Please design the pin for the rocking joints in our rack carrier's chassis. At each joint two upright steel plates, 8 mm thick, stand 4 mm apart and rock on each other by up to 4°.

Measure depth from the outer face of the first plate. That plate has a reamed 16 mm hole from 0 to 8. The second plate, from 12 to 20, holds a bronze bush with a finished bore of 16 mm that reaches from 10.5 to 20. Loose shims lie between the plates: welding can leave a gap of 2 to 6 mm, and the depths given here are for 4. Behind the second plate there are 3 mm of free space.

The pin must stay fixed in the first plate and turn in the bush. It can be reached only from the first plate's side, where the plate may be drilled and tapped within 22 mm of the hole's centre. The hardest stop puts 3.4 kN across it. Dry, dusty floor, no regular greasing. We need 4,000 a year.

The pin works as a short cantilever: held in one plate, loaded in the other. Its journal engages the bush from 10.5 to 18, so the load acts 14.25 mm from the flange. The pin has play in the first plate too, so I let the flange carry it all. That gives 48 N·m and about 146 MPa in the 15 mm neck, and 28 MPa on the bronze. At the widest gap, 6 mm, the journal engages only from 12.5 to 18, which makes it 52 N·m, 156 MPa and 39 MPa. Strength is easy; wear decides the material. I turn it from 42CrMo4, then induction-harden and grind the journal to 15.95, which leaves 0.05 of play.

Since only one side can be reached, a flange of 44 by 4 holds it, with three M5 screws on a 32 circle. They also stop it turning in the plain steel hole, so all movement stays in the bush. The first 2 mm under the flange are necked to 15, so the flange seats flat. The last 1.5 mm taper to 14 and find their way through the shims. At 19.5 long, the tip stays inside the second plate at the nominal gap. At the narrowest, 2 mm, it stands 1.5 mm proud, within the 3 mm of free space.

CAD program (build123d, mm):

```python
"""Pivot pin. Its flange seats on the first plate's outer face at z = 0; the brief's depths run toward -z."""

import math
from build123d import *

CLEAR = {3: 3.4, 4: 4.5, 5: 5.5, 6: 6.6, 8: 9}  # clearance holes
PIN_D, PIN_PLAY, PIN_L, PIN_LEAD, PIN_FLANGE_D, PIN_FLANGE_T, PIN_CIRCLE = 16, 0.05, 19.5, 1.5, 44, 4, 32


def circle_of(diameter, count, start=0):
    return [polar(diameter / 2, start + 360 * k / count) for k in range(count)]


def polar(radius, angle):
    return radius * math.cos(math.radians(angle)), radius * math.sin(math.radians(angle))


def on_top(points, z):
    return [Pos(x, y, z) for x, y in points]


def turned(profile):
    """The solid of a (diameter, z) profile about z."""
    with BuildPart() as part:
        with BuildSketch(Plane.XZ):
            with BuildLine():
                Polyline(*[(d / 2, z) for d, z in profile], close=True)
            make_face()
        revolve(axis=Axis.Z)
    return part.part


def pin_screws(y, z):
    return [(y + u, z + v) for u, v in circle_of(PIN_CIRCLE, 3, 90)]


def pin_profile(length):
    return [(0, -length), (PIN_D - 2, -length), (PIN_D - PIN_PLAY, PIN_LEAD - length), (PIN_D - PIN_PLAY, -2), (PIN_D - 1, -2), (PIN_D - 1, 0),
            (PIN_FLANGE_D, 0), (PIN_FLANGE_D, PIN_FLANGE_T - 0.5), (PIN_FLANGE_D - 1, PIN_FLANGE_T), (0, PIN_FLANGE_T)]


length = PIN_L

with BuildPart() as part:
    add(turned(pin_profile(length)))
    with Locations(*on_top(pin_screws(0, 0), PIN_FLANGE_T)):
        Hole(CLEAR[5] / 2)

result = part.part
```
